When a coating die fills with ink, its air leaves by a 4.2 mm hole in the top. That hole lies under a bar, out of reach. I need a part that leads the air, and then some ink, to a bleed nipple in front, where a user can open its cap.

Take the hole as zero, with y to the back. The die's flat top runs from y = -12 to 11 mm; behind that is the other die half, which must stay free. Two M3 holes are tapped 6 mm deep in the flat top, at x = -11 and 11, y = -1. The bar's underside is 15 mm above the die and its front is at y = -8. The ink's supply tube, 3.2 mm thick, rises at x = 0, y = -21. The nipple has a 1/4-28 thread and stands on a flat floor 8.5 mm down; a 6 x 1.5 mm O-ring under its flange seals on the face round the thread. Its cap is 8 mm across.

Pressure reaches 6 bar. The ink contains DMF or NMP, and everything it touches must be open to cleaning. We need 60 a year.

The part has to pass under the bar and come up in front of it. The block is 13 mm high, 2 mm less than the gap, and an arm leads forward to a round boss 20 mm high at x = -19, y = -22.5. There the cap is 10.5 mm clear of the bar, and the boss is 12 mm clear of the supply tube. The block ends at y = 10, so it stays off the other die half.

It is milled from 316L and passivated. A 2 mm hole rises from the die, and another drops from the flat-bottomed port in the boss. A straight 4.2 mm cross drilling joins them at half the block's height. An M5 plug closes its back end; with the plug out, a brush reaches its whole length.

An O-ring in a 7 mm recess seals on the die. At 6 bar it lifts the block with 0.6 x 38 = 23 N, which two M3 screws hold easily. Their heads are sunk.

CAD program (FreeCAD, mm):

```python
"""Vent block."""

import math
import FreeCAD as App
import Part
from FreeCAD import Vector

UP = Vector(0, 0, 1)
DOWN = Vector(0, 0, -1)
ORIGIN = Vector(0, 0, 0)
CROSS_D = 2
VENT_H, VENT_BOSS, VENT_BOSS_H, VENT_BOSS_R, VENT_SLANT, VENT_RIGHT, VENT_FRONT = 13, (-19, -22.5), 20, 5, 40, 18, -14
VENT_BACK, VENT_PLUG, VENT_PLUG_SEAT, VENT_PLUG_DEEP, VENT_SPOT_D = 10, 5, 9.5, 6.5, 8
PORT_D = 6.35
PORT_DEPTH = 8.5
PORT_THREAD = 7
SMALL_RING = (4, 1.5)
TAP_DRILL = {2.5: 2.05, 3: 2.5, 4: 3.3, 5: 4.2, 6: 5, 8: 6.8, PORT_D: 5.5}
RING_SQUEEZE = 0.8
MILLED_R = {6: 3.2, 8: 4.2, 12: 6.5, 16: 8.5, 20: 10.5}  # the inside corner that suits each end mill
CLEARANCE = {2.5: 2.9, 3: 3.4, 4: 4.5, 5: 5.5, 6: 6.6, 8: 9}
COUNTERBORE = {2.5: 5, 3: 6.5, 4: 8, 5: 9.5, 6: 11, 8: 15}
BOLT_M, BOLT_GRIP = 3, 9
BOLT_SEATS = [Vector(-11, -1, BOLT_GRIP), Vector(11, -1, BOLT_GRIP)]


def drill(part, point, way, d, depth):
    return part.cut(Part.makeCylinder(d / 2, depth, point, way))


def liquid_port(part, floor, out):
    """1/4-28 UNF; the nipple stands on its flat floor, and its O-ring seals on the face round the mouth."""
    part = drill(part, floor, out, TAP_DRILL[PORT_D], PORT_DEPTH)
    return drill(part, floor + out * (PORT_DEPTH - PORT_THREAD), out, PORT_D, PORT_DEPTH)


def ring_seat(part, point, way):
    return drill(part, point, way, SMALL_RING[0] + 2 * SMALL_RING[1], RING_SQUEEZE * SMALL_RING[1])


VENT_RUN = math.hypot(*VENT_BOSS)
VENT_WAY = Vector(VENT_BOSS[0] / VENT_RUN, VENT_BOSS[1] / VENT_RUN, 0)

(x, y), r, slant = VENT_BOSS, VENT_BOSS_R, math.radians(VENT_SLANT)
tip = y - r / math.tan(math.pi / 4 - slant / 2)
root = x - r + (VENT_FRONT - tip) / math.tan(slant)

# the block runs tangent into the boss, with a milled corner at the root of the slant
mill = MILLED_R[12]
reach = mill * math.tan(slant / 2)
arc_start = Vector(root - reach * math.cos(slant), VENT_FRONT - reach * math.sin(slant), 0)
arc_middle = Vector(root + reach - mill * math.sin(slant / 2), VENT_FRONT - mill + mill * math.cos(slant / 2), 0)
arc_end = Vector(root + reach, VENT_FRONT, 0)
sides = Part.makePolygon([
    arc_end,
    Vector(VENT_RIGHT, VENT_FRONT, 0),
    Vector(VENT_RIGHT, VENT_BACK, 0),
    Vector(x - r, VENT_BACK, 0),
    Vector(x - r, y, 0),
    Vector(x, y, 0),
    Vector(x + r * math.sin(slant), y - r * math.cos(slant), 0),
    arc_start,
])
corner = Part.Arc(arc_start, arc_middle, arc_end).toShape()
block = Part.Face(Part.Wire(sides.Edges + [corner])).extrude(UP * VENT_H)
boss = Part.makeCylinder(r, VENT_BOSS_H, Vector(x, y, 0))
vent = block.fuse(boss).removeSplitter()

vent = liquid_port(vent, Vector(x, y, VENT_BOSS_H - PORT_DEPTH), UP)
vent = drill(vent, Vector(x, y, VENT_BOSS_H), DOWN, CROSS_D, VENT_BOSS_H - VENT_H / 2)
vent = drill(vent, ORIGIN, UP, CROSS_D, VENT_H / 2)
seat = Vector(0, 0, VENT_H / 2) - VENT_WAY * VENT_PLUG_SEAT
vent = drill(vent, seat, VENT_WAY * -1, VENT_SPOT_D, VENT_BACK)  # spot face
vent = drill(vent, seat, VENT_WAY, TAP_DRILL[VENT_PLUG], VENT_PLUG_SEAT + VENT_RUN + 1.5)  # cross drilling, plugged
vent = drill(vent, seat, VENT_WAY, VENT_PLUG, VENT_PLUG_DEEP)
vent = ring_seat(vent, ORIGIN, UP)
for p in BOLT_SEATS:
    vent = drill(vent, p, DOWN, CLEARANCE[BOLT_M], BOLT_GRIP)
    vent = drill(vent, p, UP, COUNTERBORE[BOLT_M], VENT_H - BOLT_GRIP)

result = vent.removeSplitter()
Part.show(result)
```
